The battery of a delivery robot leaves through an opening in its round rear skirt, and a thin hatch closes it. Something must hold the hatch at each upright edge of the opening.

Datum: the robot's vertical axis, heights from the floor.

- The skirt's inner face has a radius of 220 mm. The opening runs 35 degrees to each side of the rear centreline, from 137 to 204 mm up.
- The hatch is 3 mm thick and flush with the skirt. At each end it has two 3.4 mm holes, 32 degrees from the centreline, 156 and 190 mm up.
- A deck lies over the skirt's inside at 209 mm.
- No fastener may show on the skirt itself.
- The hatch weighs under 0.1 kg. It is taken off for each battery change.
- 120 a year, for left and right edges together.

With no fastener allowed in the skirt, the bracket is bonded behind it and the hatch is screwed to the bracket. Sintered PA12 gives the curved bonding face without a tool, and takes heat-set inserts.

It is a piece of a ring, 9 degrees wide, with an outer radius of 219.9 mm: 0.1 mm is left for adhesive. Set 34.5 degrees from the centreline, it reaches 4 degrees behind the skirt, a bonded strip 15 mm wide, and 5 degrees behind the hatch. It is 71 mm high and ends 1 mm under the deck.

The ring is 17 mm thick, and its 4 mm holes go right through. Each takes a brass M3 heat-set insert, 5.7 mm long and flush with the outer face. An M3 x 10 screw passes the hatch's 3.4 mm hole and reaches 6.9 mm into the bracket, so it fills the insert's whole thread.

Thread-forming screws would save the inserts, but their threads wouldn't last: the hatch comes off at each battery change, a thread formed in PA12 stands about ten removals, and a stripped bracket is bonded to the skirt.

The holes lie 2.5 degrees off the middle. I put a pair on both sides, so one shape fits either edge and there is no left and right to mix up. For the same reason all four holes get their inserts, before the bracket is bonded, though the two behind the skirt are never used.

CAD program (FreeCAD, mm):

```python
"""Hatch bracket. Bonded behind an edge of the hatch opening.
Drawn about the robot's axis at its height from the floor, but on the front centreline (-Y); turned about z by 180 degrees plus or minus 34.5, it is in place."""

import math
import FreeCAD as App
import Part
from FreeCAD import Vector

RADIUS = 223
WALL = 3
BOND = 0.1
DECK_TOP = 213
HATCH_Z = 137
HATCH_ANGLE = 35
HATCH_SCREW_ANGLE = 32
HATCH_SCREW_Z = (156, 190)
DECK_T = 4
DECK_Z = DECK_TOP - DECK_T
BLOCK_SCREW = 12
INSERT_HOLE = 4  # for a brass M3 heat-set insert, flush with the outer face


def polar(radius, angle, z=0):
    """A point at height z, at an angle from the front toward +x."""
    return Vector(radius * math.sin(math.radians(angle)), -radius * math.cos(math.radians(angle)), z)


def sector(outer, inner, angle, z, height):
    """A piece of a ring that lies within an angle of the front, between two heights."""
    a, b, c = [polar(outer, k * angle, z) for k in (-1, 0, 1)]
    d, e, f = [polar(inner, k * angle, z) for k in (1, 0, -1)]
    profile = Part.Wire([
        Part.Arc(a, b, c).toShape(),
        Part.LineSegment(c, d).toShape(),
        Part.Arc(d, e, f).toShape(),
        Part.LineSegment(f, a).toShape(),
    ])
    return Part.Face(profile).extrude(Vector(0, 0, height))


BRACKET_ANGLE, BRACKET_R = HATCH_ANGLE - 0.5, RADIUS - WALL - BOND - BLOCK_SCREW

offset = BRACKET_ANGLE - HATCH_SCREW_ANGLE
bracket = sector(RADIUS - WALL - BOND, BRACKET_R - 5, 4.5, HATCH_Z, DECK_Z - 1 - HATCH_Z)
for way in (-1, 1):
    for z in HATCH_SCREW_Z:
        hole = Part.makeCylinder(INSERT_HOLE / 2, 50, polar(RADIUS - 25, way * offset, z), polar(1, way * offset))
        bracket = bracket.cut(hole)

result = bracket
Part.show(result)
```
